- Right half of the closed case round a toy dog's greased gears; plush fibres must stay out. 100,000 a year.
- Datum: crankshaft axis, x rearward, y up; depths from the joint plane; mm.
- 2 mm shafts ending 10 deep, each with its gear's face at: (9.49, 3.45) 3.0; (22.16, 9.41) 6.6; (34.83, 3.45) 3.0; crown gear (26.43, 18.57) 7.0.
- Bark shaft, 2 mm, also 10 deep, at (43.35, 2.26); it passes close beside the gear at x 34.83.
- Crankshaft: 3 mm journal running out through the case; collar face at 9.8, leg crank from 13.8.
- Motor on the joint plane, along x at y 18.57, front face at x 40.43: 20 across, 15 high, 25 long, nose 6 x 1.6; behind, a bearing boss 10 x 2 and a terminal 7 to each side of the joint plane. Stall 4 mN m.
- Left half: 2.3 x 8 screws in 5.1 recesses, 1 deep, at (21.7, -6), (10, 15), (54, 5.5).
- Body shell: 3.1 sockets at (13, -4), (62.5, 17), mouths at 13.55.

The case has to hold six shafts and a motor in line, so all bearings of this side belong in one piece. ABS, injection moulded, does that, with every boss and bore along the opening direction of a two-plate mould. Walls are 1.5 mm.

Each 2 mm shaft gets a blind bore that narrows to 2.05 mm, in a boss. Three of these end 0.2 mm short of their gears. Behind the crown gear the gap is only 0.1 mm, because it sets the mesh with the motor pinion. The bark shaft's boss starts 3.2 mm deep, behind the neighbouring gear. The crankshaft runs in a 3.1 mm through bore.

Two ribs cut to the can's outline cradle the motor; a third holds its nose. A window in the rear wall makes room for the rear bearing boss and lets the terminals out.

Screw bosses of 5 mm stand 1 mm proud of the joint and locate in the left half's recesses. Two 3 mm pegs fit the body's sockets. The case is 13.5 mm deep, which leaves 0.3 mm to the leg crank.

CAD program (build123d, mm):

```python
"""Gearbox right.

The crankshaft's axis, the brief's datum, stands here at x = -24, y = 46. The joint plane is z = 0, and depths run toward -z.
"""

import math
from build123d import *

WALL = 1.5
RIB = 1.1
DRAFT = 1.0
RIB_DRAFT = 0.6
LEAD = 0.3  # lead-in of bores and pins
PLAY = 0.2  # running fit between mouldings
SCREW_L = 8
SCREW_PILOT = 1.7
SCREW_CLEAR = 2.6
BOSS_D, WELL_D, SPIGOT, SCREW_SEAT = 5, 5, 1, 3
MODULE = 0.5
MESH_GAP = 0.1
PINION_TEETH = 10
SECOND_TEETH = 30
IDLER_TEETH = 14
BRANCH_TEETH = 26
WALK_TEETH = 30
BARK_TEETH = 24
SHAFT_D, SHAFT_L, SHAFT_PLAY, HUB_D = 2, 20, 0.1, 4.4
CRANKSHAFT_D = 3
CRANK_HUB_D = 6.2
SWING = 50
BRANCH_REACH = 14
CROWN_W, SECOND_W, BRANCH_W = (-7.0, -4.1, -2.75, 0.5), (-6.6, -4.4, -0.8), (-3.0, -0.9, 4.8)  # faces of each cluster, right to left
ARM_W = (-0.6, 1.4, 3.4)
BARK_W = (-0.4, 4.2, 5.2)
STOP_D = 4.4
CLUTCH_END = 9.8
MOTOR_D = 20
MOTOR_FLATS = 15
MOTOR_L = 25
MOTOR_NOSE = (6, 1.6)
MOTOR_TAIL = (10, 2)
MOTOR_BACK = 14
TERMINAL_W = 7
BOX_W = 13.5
BOX_OUTLINE = [(-34, 36, 8), (24.5, 36, 8), (43.3, 53.5, 5), (43.3, 74, 3), (-8.5, 74, 8), (-34, 55, 8)]
BOX_SCREWS, BOX_PEGS, BOX_PEG_D, CRADLE_X = [(-2.3, 40), (-14, 61), (30, 51.5)], [(-11, 42), (38.5, 63)], 3, (21, 36)
BODY_W = 24
CRANK = Vector(-24, 46)
ROCKER = Vector(1, 59)
BARK_HUB_D = 4.2
BARK_HUB_W = 9.8
LEFT, RIGHT = 1, -1


def polar(radius, angle):
    return Vector(radius * math.cos(math.radians(angle)), radius * math.sin(math.radians(angle)))


def corner(a, b, opposite):
    """The angle of a triangle between its sides a and b."""
    return math.degrees(math.acos((a * a + b * b - opposite * opposite) / (2 * a * b)))


def spacing(teeth, mate):
    return MODULE * (teeth + mate) / 2 + MESH_GAP


def slope(angle):
    return math.tan(math.radians(angle))


ARM_L = spacing(PINION_TEETH, IDLER_TEETH)
BRANCH_SPREAD = SWING / 2 + corner(ARM_L, BRANCH_REACH, spacing(IDLER_TEETH, BRANCH_TEETH))
WALK_BRANCH = CRANK + polar(spacing(PINION_TEETH, WALK_TEETH), 20)
SECOND = WALK_BRANCH - polar(BRANCH_REACH, 270 - BRANCH_SPREAD)
BARK_BRANCH = SECOND + polar(BRANCH_REACH, 270 + BRANCH_SPREAD)
BARK = BARK_BRANCH + polar(spacing(PINION_TEETH, BARK_TEETH), -8)
CROWN = SECOND + polar(spacing(PINION_TEETH, SECOND_TEETH), 65)
MOTOR = CROWN + Vector(MOTOR_BACK, 0)
STOP_SPREAD = SWING / 2 + math.degrees(math.asin((HUB_D + STOP_D) / 2 / ARM_L))


def turned(*points):
    """A body of revolution about z through points (radius, z)."""
    return Solid.revolve(Face(Wire.make_polygon([(r, 0, z) for r, z in points])), 360, Axis.Z)


def peg(d, root, tip, draft=RIB_DRAFT, lead=0.0):
    """A round peg, or the room of a blind hole: d across at its tip, thicker toward its root."""
    way = math.copysign(1, tip - root)
    end = [(d / 2, tip - way * lead), (d / 2 - lead, tip)] if lead else [(d / 2, tip)]
    return turned((0, root), (d / 2 + abs(tip - root) * slope(draft), root), *end, (0, tip))


def bore(d, mouth, end, draft=0.0):
    """The room of a hole with a lead-in at its mouth."""
    way = math.copysign(1, end - mouth)
    wide = d / 2 + abs(end - mouth) * slope(draft)
    return turned((0, mouth), (wide + LEAD, mouth), (wide, mouth + way * LEAD), (d / 2, end), (0, end))


def rounded(corners, inset=0.0):
    """A polygon of corners (x, y, radius)."""
    with BuildSketch() as outline:
        Polygon(*[c[:2] for c in corners], align=None)
        for x, y, radius in corners:
            if radius:
                fillet(outline.vertices().sort_by_distance((x, y, 0))[0], radius)
        if inset:
            offset(amount=-inset)
    face = outline.face()
    return face if face.normal_at().Z > 0 else -face


def oblong(x0, x1, y0, y1, radius=0.0):
    return rounded([(x0, y0, radius), (x1, y0, radius), (x1, y1, radius), (x0, y1, radius)])


def fin(outline, root, tip, draft=RIB_DRAFT):
    """A rib, or the room of a pocket, that has this outline at its tip and grows toward its root."""
    grown = outline.outer_wire().offset_2d(abs(tip - root) * slope(draft), kind=Kind.INTERSECTION)
    body = Solid.extrude_taper(Face(grown), (0, 0, abs(tip - root)), draft)
    return Pos(0, 0, root) * (body if tip > root else body.mirror(Plane.XY))


def tub(corners, depth, edge=0.0, inset=0.0):
    """The body of a half shell that stands on its rim at z = 0, or with inset the room inside it."""
    with BuildPart() as body:
        extrude(rounded(corners, inset), depth - inset, taper=DRAFT)
        if edge:
            fillet(body.faces().sort_by(Axis.Z)[-1].edges(), edge - inset)
    return body.part


def pillar(side, outside):
    """Where a screw joins two half shells: a well for the head on the left, a boss on the right whose end locates in the well's floor."""
    if side == LEFT:
        return peg(WELL_D + 2 * RIB, outside, 0)
    return peg(BOSS_D, outside, -SPIGOT, lead=LEAD)


def pillar_holes(side, outside):
    if side == LEFT:
        return [peg(WELL_D, outside, SCREW_SEAT), peg(SCREW_CLEAR, SCREW_SEAT, SPIGOT, 0), peg(BOSS_D + 0.1, 0, SPIGOT)]
    return [bore(SCREW_PILOT, -SPIGOT, SCREW_L, RIB_DRAFT), peg(SCREW_CLEAR, outside, SCREW_L)]


def terminal_window():
    return fin(oblong(MOTOR.X + MOTOR_L - 0.5, MOTOR.X + MOTOR_L + 3, MOTOR.Y - MOTOR_TAIL[0] / 2 - PLAY, MOTOR.Y + MOTOR_TAIL[0] / 2 + PLAY), 0, TERMINAL_W + 1.5)


side = RIGHT

inside = BOX_W - WALL
gear_faces = {LEFT: [CROWN_W[3], ARM_W[2], BRANCH_W[2], BRANCH_W[2]], RIGHT: [-CROWN_W[0] - PLAY / 2, -SECOND_W[0], -BRANCH_W[0], -BRANCH_W[0]]}[side]
with BuildPart() as half:
    add(tub(BOX_OUTLINE, BOX_W))
    add(tub(BOX_OUTLINE, BOX_W, inset=WALL), mode=Mode.SUBTRACT)
    # a boss for each gear shaft, ending just short of the gear, and closer behind the crown, whose mesh it sets
    for at, face in zip((CROWN, SECOND, WALK_BRANCH, BARK_BRANCH), gear_faces):
        with Locations(at):
            add(peg(HUB_D, inside, face + PLAY))
            add(bore(SHAFT_D + SHAFT_PLAY / 2, face + PLAY, SHAFT_L / 2 + PLAY, RIB_DRAFT), mode=Mode.SUBTRACT)
    with Locations(CRANK):
        add(peg(CRANK_HUB_D, inside, CLUTCH_END + PLAY))
        add(bore(CRANKSHAFT_D + SHAFT_PLAY, CLUTCH_END + PLAY, BOX_W), mode=Mode.SUBTRACT)
    # motor cradle: two saddles, a wall for the nose bearing, and a window for the terminals
    top = BOX_OUTLINE[3][1] - WALL / 2
    for x in (MOTOR.X - RIB / 2 - PLAY, *CRADLE_X):
        add(fin(oblong(x - RIB / 2, x + RIB / 2, MOTOR.Y - MOTOR_FLATS / 2 - 1.4, top), inside, 0))
    with BuildSketch(Plane.YZ.offset(MOTOR.X)) as can:
        with Locations((MOTOR.Y, 0)):
            Circle(MOTOR_D / 2 + 0.03)
            Trapezoid(MOTOR_FLATS + 0.2, MOTOR_D, 90 - RIB_DRAFT, align=(Align.CENTER, Align.MIN), mode=Mode.INTERSECT)
    extrude(amount=MOTOR_L, mode=Mode.SUBTRACT)
    with BuildSketch(Plane.YZ.offset(MOTOR.X)):
        with Locations((MOTOR.Y, 0)):
            Circle((MOTOR_NOSE[0] + PLAY) / 2)
    extrude(amount=-2, mode=Mode.SUBTRACT)
    add(terminal_window(), mode=Mode.SUBTRACT)
    with Locations(*BOX_SCREWS):
        add(pillar(side, inside))
        add(pillar_holes(side, BOX_W), mode=Mode.SUBTRACT)
    with Locations(*BOX_PEGS):
        add(peg(BOX_PEG_D, BOX_W, BOX_W + 3, lead=LEAD))
    if side == LEFT:
        # stops of the swing arm, the left bearing of the bark shaft, and the stud of rocker and tail arm
        with Locations(*(SECOND + polar(ARM_L, 270 + way * STOP_SPREAD) for way in (-1, 1))):
            add(peg(STOP_D - 0.03, inside, ARM_W[0] + LEAD, DRAFT))
            add(peg(STOP_D - 2 * RIB, BOX_W, ARM_W[1], DRAFT), mode=Mode.SUBTRACT)
        with Locations(BARK):
            add([peg(HUB_D, inside, BARK_W[2] + PLAY), peg(BARK_HUB_D + PLAY + 2 * RIB, inside, BARK_HUB_W - PLAY - WALL)])
            add([bore(SHAFT_D + SHAFT_PLAY, BARK_W[2] + PLAY, BARK_HUB_W - PLAY, RIB_DRAFT), bore(BARK_HUB_D + PLAY, BOX_W, BARK_HUB_W - PLAY, RIB_DRAFT)], mode=Mode.SUBTRACT)
        with Locations(ROCKER):
            add(peg(BOX_PEG_D, BOX_W, BODY_W - WALL - PLAY, lead=LEAD))
    else:
        # the right bearing of the bark shaft, behind the branch gear
        with Locations(BARK):
            add(peg(HUB_D, inside, PLAY - BRANCH_W[0]))
            add(bore(SHAFT_D + SHAFT_PLAY / 2, PLAY - BRANCH_W[0], SHAFT_L / 2 + PLAY, RIB_DRAFT), mode=Mode.SUBTRACT)
        mirror(about=Plane.XY, mode=Mode.REPLACE)

result = half.part
```
